Owners lose loose covers, so the charging socket under a pool robot needs one that stays attached. The socket sits in a round collar, 14 mm inside at the bottom, 14.1 mm at the rim and 6 mm deep; the socket's head is 10 mm across and fills the lowest 2 mm. A post with a pilot hole for a 2.2 mm screw stands 17 mm from the socket's centre, level with the collar's rim. Nothing may stand more than 4 mm above the rim. The cap keeps grit and pool water off the contacts at 2 m depth and is opened with wet fingers before every charge. 30,000 a year.

Plug, lid, pull tab and tether are one compression-moulded piece of silicone, which stays supple in chlorinated water and bends at every charge.

The plug is 14.6 mm across for a 14.1 mm collar, so it seals by about 0.25 mm of squeeze all round. Its end is bevelled to find the hole. It is 3.6 mm long and stops 0.4 mm short of the socket's head. The middle is hollow, 10.8 mm across, so the ring can give as it goes in. At 2 m depth the water presses the cap home with 20 kPa × 154 mm² = 3 N.

A 1.5 mm disc, 19 mm across, covers the collar's rim. On one side a 7 mm wide tab reaches 5 mm past the disc for wet fingers. On the other side the same strip runs to the post, where a 2.4 mm hole takes the screw. The flat strip between them is the hinge.

The part in build123d (millimetres):

```python
"""Charge cap. z = 0 lies on the collar's rim; the plug points to +z."""

from build123d import *

RUBBER_T = 1.5
TETHER_X = 17
COLLAR_D = 14

with BuildPart() as cap:
    with BuildSketch():
        Circle(COLLAR_D / 2 + 2.5)
        with Locations(((TETHER_X - 11) / 2, 0)):
            SlotCenterToCenter(TETHER_X + 11, 7)  # pull tab and tether
        with Locations((TETHER_X, 0)):
            Circle(1.2, mode=Mode.SUBTRACT)
    extrude(amount=-RUBBER_T)
    with BuildSketch(Plane.XZ):
        Polygon((5.4, 0), (COLLAR_D / 2 + 0.3, 0), (COLLAR_D / 2 + 0.3, 2.8), (COLLAR_D / 2 - 0.4, 3.6), (5.4, 3.6), align=None)
    revolve(axis=Axis.Z)

result = cap.part
```
